This part joins a left-hand steered, driven wheel to its suspension. Coordinates are in mm from the wheel's axis: x rearward, y up, z outboard.

- Wheel bearing: 72 outside, 37 wide, from z = 47 to 84, held both ways. A 54 mm neck reaches it from inboard.
- Ball centres: upper (0, 110, -15), lower (0, -110, 15), steering (130, 0, 0).
- Their studs have 1:10 tapers and M14, M16 and M12 threads. The seats are 18 deep, narrow to 15, 17 and 13 across, and start 28, 28 and 26 from the balls, the first two towards the axis, the third downward.
- The brake caliper bolts against z = 62 with two M10 screws at x = -90, y = ±44.
- The lower ball takes 12 kN fore and aft in a hard stop.
- The wheel rim leaves a radius of 160 up to z = 62.
- 150 a year.

The interfaces point up, down, rearward and outboard. Milled from solid, they would need a block of about 40 kg for a part of about 4. Investment casting gives the shape directly, and only fits, holes and the boss's face are machined.

A 20 mm web joins everything. The bearing sits in a 92 mm boss, against a shoulder with a 62 mm bore that clears the neck, and a circlip groove closes the other end. About 10 mm of wall remains round the seat.

The lugs are 18 mm thick, and 40 mm wide at the suspension joints. The lower ball stands 37 mm from its lug's middle, so 12 kN twists the lug with 444 N m, about 140 MPa of shear, with bending on top. That calls for 42CrMo4, quenched and tempered.

Lug roots have 6 mm fillets where they meet the web: on the face nearer the axis, down both sides of the two suspension lugs, and down the forward side of the steering lug. On the lower lug the sides are where the 12 kN bends hardest, with about 68 MPa before any notch effect, and a sharp corner would raise that at the very spot. The web is 54 mm wide at the ends of the two suspension lugs, 7 mm more than the lug on each side; at 40 mm it would end flush with them and leave the fillets no room. The steering lug's rear side is flush with the web's end and needs none. The bearing's seat and the three tapers are ground after heat treatment. The steering arm's end stays within a radius of 154 mm, inside the rim.

CAD program (build123d, mm):

```python
"""Left knuckle."""

import math
from build123d import *

BALL_RISE = 110
BALL_LEAN = 15
JOINT_STUD = 14
JOINT_STAND = 28
LOWER_JOINT_STUD = 16
TAPER = 1 / 10
TAPER_OVER = 1
WEB_IN, WEB_OUT, BOSS_OUT, BOSS_R, LUG_T, LUG_W, LUG_FILLET = 42, 62, 92, 46, 18, 40, 6
LUG_WEB_W = LUG_W + 2 * (LUG_FILLET + 1)  # the web at the suspension lugs' ends, with room for a fillet on both sides
HUB_BEARING = (40, 72, 37)
BEARING_IN = 47
BEARING_PRESS = 0.06
CLIP_D, CLIP_SLOT = 75, 2.65  # DIN 472, 72 x 2.5
STEER_ARM, STEER_W, STEER_END_H, TIE_STAND, TIE_STUD = 130, 34, 34, 26, 12
EAR_Y, EAR_Z = 90, 44


def sin(degrees):
    return math.sin(math.radians(degrees))


def cos(degrees):
    return math.cos(math.radians(degrees))


Y = Vector(0, 1, 0)
Z = Vector(0, 0, 1)
ABOVE = (Align.CENTER, Align.CENTER, Align.MIN)
BELOW = (Align.CENTER, Align.CENTER, Align.MAX)
OVER = Rot(180, 0, 0)


def spot(point, z, x=None):
    """A place at a point, with its z (and its x) along the given directions."""
    return Plane(point, x_dir=x, z_dir=z).location


EARS = [Pos(-EAR_Y, s * EAR_Z, WEB_IN) * OVER for s in (1, -1)]
LUG_OUT = BALL_RISE - JOINT_STAND


def outline(points, plane=Plane.XY, radii=None):
    """A closed outline on a plane; radii: {index of a corner: its radius}."""
    with BuildSketch(plane) as sketch:
        with BuildLine():
            Polyline(*points, close=True)
        make_face()
        for k, radius in (radii or {}).items():
            fillet(sketch.vertices().sort_by_distance((*points[k], 0))[0], radius)
    return sketch.sketch


def mirrored(half):
    """The points of a half outline, and back again on the other side of its second axis."""
    return [*half, *((-a, b) for a, b in reversed(half) if a)]


def oval(r0, r1, length, plane=Plane.XY):
    """Two circles, at the origin and so far along x, and the tangents that join them."""
    a = math.degrees(math.acos((r0 - r1) / length))
    near, far = [(r0 * cos(a), s * r0 * sin(a)) for s in (1, -1)], [(length + r1 * cos(a), s * r1 * sin(a)) for s in (1, -1)]
    with BuildSketch(plane) as sketch:
        with BuildLine():
            ThreePointArc(near[0], (-r0, 0), near[1])
            Line(near[1], far[1])
            ThreePointArc(far[1], (length + r1, 0), far[0])
            Line(far[0], near[0])
        make_face()
    return sketch.sketch


def taper_d(d, deep):
    """The seat of a stud with a thread of d, so deep in its lug from the ball's side."""
    return d + TAPER_OVER + TAPER * (LUG_T - deep)


def knuckle_casting(stock=0):
    """x points to the tail, y up, z outward from the kingpin. stock: what is left for machining."""
    lug_in, arm = LUG_OUT - LUG_T, (-TIE_STAND - LUG_T, -TIE_STAND)
    with BuildPart() as knuckle:
        with BuildSketch(Plane.XY.offset(WEB_IN)):
            Circle(BOSS_R + 4)
            add(outline(mirrored([(-BOSS_R, 0), (-LUG_WEB_W / 2, LUG_OUT)])))
            add(outline(mirrored([(-BOSS_R, 0), (-LUG_WEB_W / 2, -LUG_OUT)])))
            add(outline([(20, arm[0]), (STEER_ARM + STEER_W / 2, arm[0]), (STEER_ARM + STEER_W / 2, arm[0] + STEER_END_H), (30, 30)]))
            for s in (1, -1):
                add(oval(26, 13, math.hypot(EAR_Y, EAR_Z), Plane((0, 0, 0), (-EAR_Y, s * EAR_Z, 0), Z)))
        extrude(amount=WEB_OUT - WEB_IN)
        with Locations((0, 0, WEB_OUT)):
            Cylinder(BOSS_R, BOSS_OUT + stock - WEB_OUT, align=ABOVE)
        fillet(knuckle.edges(Select.LAST).filter_by(GeomType.CIRCLE).sort_by(Axis.Z)[0], 3)
        for x, (y0, y1), z, w in ((0, (lug_in, LUG_OUT), -BALL_LEAN, LUG_W), (0, (-LUG_OUT, -lug_in), BALL_LEAN, LUG_W), (STEER_ARM, arm, 0, STEER_W)):
            with BuildSketch(Plane((x, y0, z), Z, Y)):
                Circle(w / 2)
                Rectangle(WEB_IN - z, w, align=(Align.MIN, Align.CENTER))
            extrude(amount=y1 - y0)
        roots = [(0, lug_in, WEB_IN), (0, -lug_in, WEB_IN), (STEER_ARM, arm[1], WEB_IN)]
        flanks = [(s * LUG_W / 2, t * (LUG_OUT - LUG_T / 2), WEB_IN) for s in (1, -1) for t in (1, -1)]
        flanks.append((STEER_ARM - STEER_W / 2, sum(arm) / 2, WEB_IN))  # its other side is flush with the web's end
        fillet([knuckle.edges().filter_by(axis).sort_by_distance(p)[0] for axis, places in ((Axis.X, roots), (Axis.Y, flanks)) for p in places], LUG_FILLET)
    return knuckle.part


KNUCKLE_STUDS = [spot((0, LUG_OUT, -BALL_LEAN), Y), spot((0, -LUG_OUT, BALL_LEAN), -Y), spot((STEER_ARM, -TIE_STAND, 0), Y)]
KNUCKLE_THREADS = (JOINT_STUD, LOWER_JOINT_STUD, TIE_STUD)
SHOULDER_D = 62

r, clip = (HUB_BEARING[1] - BEARING_PRESS) / 2, BEARING_IN + HUB_BEARING[2]
with BuildPart() as knuckle:
    add(knuckle_casting())
    bore = [(0, WEB_IN), (SHOULDER_D / 2, WEB_IN), (SHOULDER_D / 2, BEARING_IN), (r, BEARING_IN), (r, clip), (CLIP_D / 2, clip), (CLIP_D / 2, clip + CLIP_SLOT), (r, clip + CLIP_SLOT), (r, BOSS_OUT - 1), (r + 1, BOSS_OUT), (0, BOSS_OUT)]
    revolve(outline(bore, Plane.XZ), Axis.Z, mode=Mode.SUBTRACT)
    for place, d in zip(KNUCKLE_STUDS, KNUCKLE_THREADS):
        with Locations(place):
            Cone(taper_d(d, LUG_T) / 2, taper_d(d, 0) / 2, LUG_T, align=BELOW, mode=Mode.SUBTRACT)
    with Locations(*EARS):
        Hole(5.5, WEB_OUT - WEB_IN)

result = knuckle.part
```
